Behind one of a toy robot's spinning eyes we want a gear to show, as decoration. It turns with the eye and drives nothing.

Take the eye's axis and the front of the face plate as datum. The eye is 58 mm across, and its rim is 6 mm ahead of the plate. Its shaft is 7.2 mm thick where your part sits, with a flat 2.8 mm from the axis. The end of a pinion, 10.8 mm across and 0.5 mm ahead of the plate, is behind your part, and the eye's shoulder, three ribs a quarter turn apart that reach 8 mm from the axis, is 2.6 mm ahead. The eye has 0.2 mm of end play each way, and 0.3 mm of play across in its two bearings, whose outer ends are 21 mm apart. The nearest fixed thing beside it is a visor post, 36.3 mm from the axis. It must not rub on plate or post, and it should read as a gear from across a room, through the visor.

Make 300,000 a year.

The gear can only be seen between the eye's edge, at 29 mm from the axis, and the post at 36.3. Forty teeth of module 1.7 put the roots at about 32 mm and the tips at 35.7. The full depth of every tooth shows, and 0.6 mm is left to the post. Teeth that coarse can be made out from a distance.

It is a disc, 2 mm thick, with its middle between pinion and shoulder, 0.5 mm clear of the plate and with 0.1 mm of play along the shaft. If it were flat, its teeth would be too close to the plate. The overhung eye droops by the play in its bearings, 0.3 mm in 21, which brings the lowest teeth 0.5 mm back; end play adds 0.2 mm, and rocking between pinion and shoulder up to 0.5 mm. That makes 1.2 mm, 0.7 mm more than a flat disc would have, so the toothed part stands 1 mm further forward than the middle, between 1.5 and 3.5 mm ahead of the plate. That leaves 0.3 mm behind the teeth, and 2.5 mm to the eye's rim. A recess in front, 17 mm across, clears the shoulder's ribs. Behind, the middle is 21 mm across, so that the step is nowhere thinner than the disc; at that radius the same movements take 0.4 of the 0.5 mm. The recess must face the eye: the other way round, the teeth jam on the plate and the eye doesn't turn. The hole repeats the shaft's outline with its flat, 0.05 mm larger all round, which keys it without a screw.

With no load to carry, ABS is enough, and it is moulded in its own colour, so nothing is painted.

CAD program (build123d, mm):

```python
"""Eye cog, about the eye's axis, which is z and points backward; the front of the face plate is at z = -43."""

import math
from build123d import *

DRAFT, FINE = 1, 0.6  # degrees, on skins and on ribs and bores
PLATE_Y = (-43, -41)
EYE_SHAFT = 7
EYE_FLAT = 2.7
COG_TEETH, COG_MODULE = 40, 1.7
TRAIN_Y = (-36, -29.5)
UP = (Align.CENTER, Align.CENTER, Align.MIN)
ADD = Mode.ADD
CUT = Mode.SUBTRACT


def tan(degrees):
    return math.tan(math.radians(degrees))


def polar(r, degrees, centre=(0, 0)):
    return centre[0] + r * math.cos(math.radians(degrees)), centre[1] + r * math.sin(math.radians(degrees))


def across(axis, at):
    """The sketch plane square to an axis: its coordinates are (y, z) for X, (x, z) for Y and (x, y) for Z."""
    return {"X": Plane.YZ.offset(at), "Y": Plane.XZ.offset(-at), "Z": Plane.XY.offset(at)}[axis]


def corners_of(corners):
    """Each corner of a closed outline with the directions into and out of it, and its radius."""
    points = [Vector(c[0], c[1]) for c in corners]
    for k, p in enumerate(points):
        yield p, (p - points[k - 1]).normalized(), (points[(k + 1) % len(points)] - p).normalized(), corners[k][2] if len(corners[k]) > 2 else 0


def inset(corners, by):
    """An anticlockwise outline moved inward; its radii follow."""
    moved = []
    for p, a, b, r in corners_of(corners):
        q = p + Vector(-a.Y - b.Y, a.X + b.X) * (by / (1 + a.dot(b)))
        moved.append((q.X, q.Y, r and max(r - math.copysign(1, a.cross(b).Z) * by, 0.2)))
    return moved


def outline(corners):
    """A face from corners (x, y) or (x, y, radius)."""
    turns = []
    for p, a, b, r in corners_of(corners):
        half = math.acos(max(-1, min(1, a.dot(b)))) / 2
        reach = r * math.tan(half)
        turns.append((p - a * reach, p + (b - a).normalized() * (r / math.cos(half) - r) if r else None, p + b * reach))
    edges = []
    for (start, middle, end), following in zip(turns, turns[1:] + turns[:1]):
        if middle is not None:
            edges.append(Edge.make_three_point_arc(start, middle, end))
        if (following[0] - end).length > 1e-6:
            edges.append(Edge.make_line(end, following[0]))
    return Face(Wire(edges))


def prism(axis, corners, start, end, draft=DRAFT, mode=ADD):
    """An extrusion along an axis that has its outline at start, and narrows toward end by the draft (widens, if that is negative)."""
    far = inset(corners, abs(end - start) * tan(draft))
    return loft([across(axis, start) * outline(corners), across(axis, end) * outline(far)], ruled=True, mode=mode)


def gear_face(teeth, module, shift=0, less=0, backlash=0.15):
    """Involute teeth of 20 degrees, each flank as one arc; a tooth points along +x. All round, they are smaller by less."""
    pitch, involute = module * teeth / 2, lambda angle: math.tan(angle) - angle
    base, tip, root = pitch * math.cos(math.radians(20)), pitch + module * (1 + shift) - less, pitch - module * (1.25 - shift) - less
    thick = (math.pi / 2 + 2 * shift * tan(20) - backlash / 2) / teeth + involute(math.radians(20)) - less / base
    half = lambda r: math.degrees(thick - involute(math.acos(min(base / r, 1))))
    low = max(base, root)
    flank = [low, low + 0.45 * (tip - low), tip]
    edges = []
    for k in range(teeth):
        at, step = 360 * k / teeth, 360 / teeth
        rising, falling = [polar(r, at - half(r)) for r in flank], [polar(r, at + half(r)) for r in flank[::-1]]
        gap = [falling[-1], *([polar(root, at + half(low)), polar(root, at + step - half(low))] if root < low else []), polar(low, at + step - half(low))]
        edges += [Edge.make_three_point_arc(*rising), Edge.make_line(rising[-1], falling[0]), Edge.make_three_point_arc(*falling)]
        edges += [Edge.make_line(a, b) for a, b in zip(gap, gap[1:])]
    return Face(Wire(edges))


def teeth(count, module, z0, z1, shift=0, turn=0, draft=0):
    ends = [across("Z", z) * gear_face(count, module, shift, (z - z0) * tan(draft)).rotate(Axis.Z, turn) for z in (z0, z1)]
    return loft(ends, ruled=True) if draft else extrude(ends[0], z1 - z0, dir=(0, 0, 1))


def keyed(front, gap, mode):
    """An eye's shaft with its flat, from its tip forward."""
    r = EYE_SHAFT / 2
    return prism("Z", inset([(-r, -r, r - 0.1), (EYE_FLAT, -r, 1), (EYE_FLAT, r, 1), (-r, r, r - 0.1)], -gap), TRAIN_Y[0], front, -FINE, mode)


with BuildPart() as cog:
    teeth(COG_TEETH, COG_MODULE, PLATE_Y[0] - 3.5, PLATE_Y[0] - 1.5)  # clear of the plate, even when the eye droops
    with Locations((0, 0, PLATE_Y[0] - 3.5)):  # recess for the eye's shoulder
        Cylinder(8.5, 1, align=UP, mode=CUT)
    with Locations((0, 0, PLATE_Y[0] - 1.5)):  # the middle reaches back to the pinion
        Cylinder(10.5, 1, align=UP)
    keyed(PLATE_Y[0] - 3, 0.05, CUT)

result = cog.part
```
